Hold a small laser pointer upright on a plotter's head, so that its spot shows where writing will begin. The pointer is a cylinder 10 mm in diameter and 35 mm long. Its axis is vertical, 7 mm ahead of a flat steel plate. It must come out for replacement and stay put while the head accelerates at 2 m/s².

From the pointer's axis and lower end: the plate has two M3 threads 11.5 mm to the right, at heights of 13.5 and 23.5 mm, and the plate's edge is 15 mm to the right. A spring lever swings above 28 mm. A sliding plate moves up and down on the left; its near edge is 6.5 mm from the axis and its back is 10 mm ahead of the steel plate. Indoor use, 1,500 pieces a year.

The pointer is light, so the holder's job is to keep it vertical. A block 18 mm high grips half of its length and ends below the lever's sweep.

The bore is 10.1 mm and open at the front. The opening is 9 mm wide, less than the pointer, so the pointer goes in from the end and can't fall out forwards. The block stops 9.3 mm ahead of the steel plate, just behind the sliding plate.

An M3 set screw from the right holds the pointer at mid-height, with 3.2 mm of wall for its thread. The wall opposite is only 0.95 mm at its thinnest, so the screw should be nipped, not driven home.

A 3 mm flange on the right takes both fixing screws, which are reached from the front beside the pointer.

I mill it from aluminium. The bore is drilled while the stock is still solid, and the outline then opens it.

The part in build123d (millimetres):

```python
"""Pointer holder. An open clamp with a set screw.

Origin: on the pointer's axis, level with the holder's underside, which is 9.5 mm above the pointer's lower end. x runs back to the steel plate, y to the left, z up.
"""

from build123d import *

ON_FACE = (Align.CENTER, Align.CENTER, Align.MIN)
LEAD_IN = 0.3
M3 = 3
CLEAR_M3 = 3.4
WING_RIGHT = -37.5
POINTER_OUT = 7
POINTER_Y = -22.5
POINTER_HOLDER_Z, POINTER_HOLDER_HEIGHT, POINTER_BORE = 71, 18, 10.1
POINTER_JAW, POINTER_SIDES, POINTER_FLANGE = 2.3, (-8.2, 6), 3
POINTER_SCREWS = [(-34, z) for z in (75, 85)]


def facing(origin, normal, x_dir=None):
    """A place whose z points along the normal."""
    return Location(Plane(origin, x_dir=x_dir, z_dir=normal))


def pointer_holder_profile():
    with BuildSketch() as profile:
        inner = (POINTER_OUT - POINTER_FLANGE, POINTER_SIDES[0])
        Polygon((-POINTER_JAW, POINTER_SIDES[0]), inner, (inner[0], WING_RIGHT - POINTER_Y), (POINTER_OUT, WING_RIGHT - POINTER_Y), (POINTER_OUT, POINTER_SIDES[1]), (-POINTER_JAW, POINTER_SIDES[1]), align=None)
    return profile.sketch


with BuildPart() as holder:
    extrude(pointer_holder_profile(), amount=POINTER_HOLDER_HEIGHT, dir=(0, 0, 1))
    with Locations((0, 0, POINTER_HOLDER_HEIGHT), facing((0, 0, 0), (0, 0, -1))):
        CounterSinkHole(POINTER_BORE / 2, POINTER_BORE / 2 + LEAD_IN, POINTER_HOLDER_HEIGHT, 90)
    with Locations(*[facing((POINTER_OUT, y - POINTER_Y, z - POINTER_HOLDER_Z), (1, 0, 0)) for y, z in POINTER_SCREWS]):
        Hole(CLEAR_M3 / 2, POINTER_FLANGE)
    with Locations(facing((0, 0, POINTER_HOLDER_HEIGHT / 2), (0, -1, 0))):
        Cylinder(M3 / 2, -POINTER_SIDES[0], align=ON_FACE, mode=Mode.SUBTRACT)

result = holder.part
```
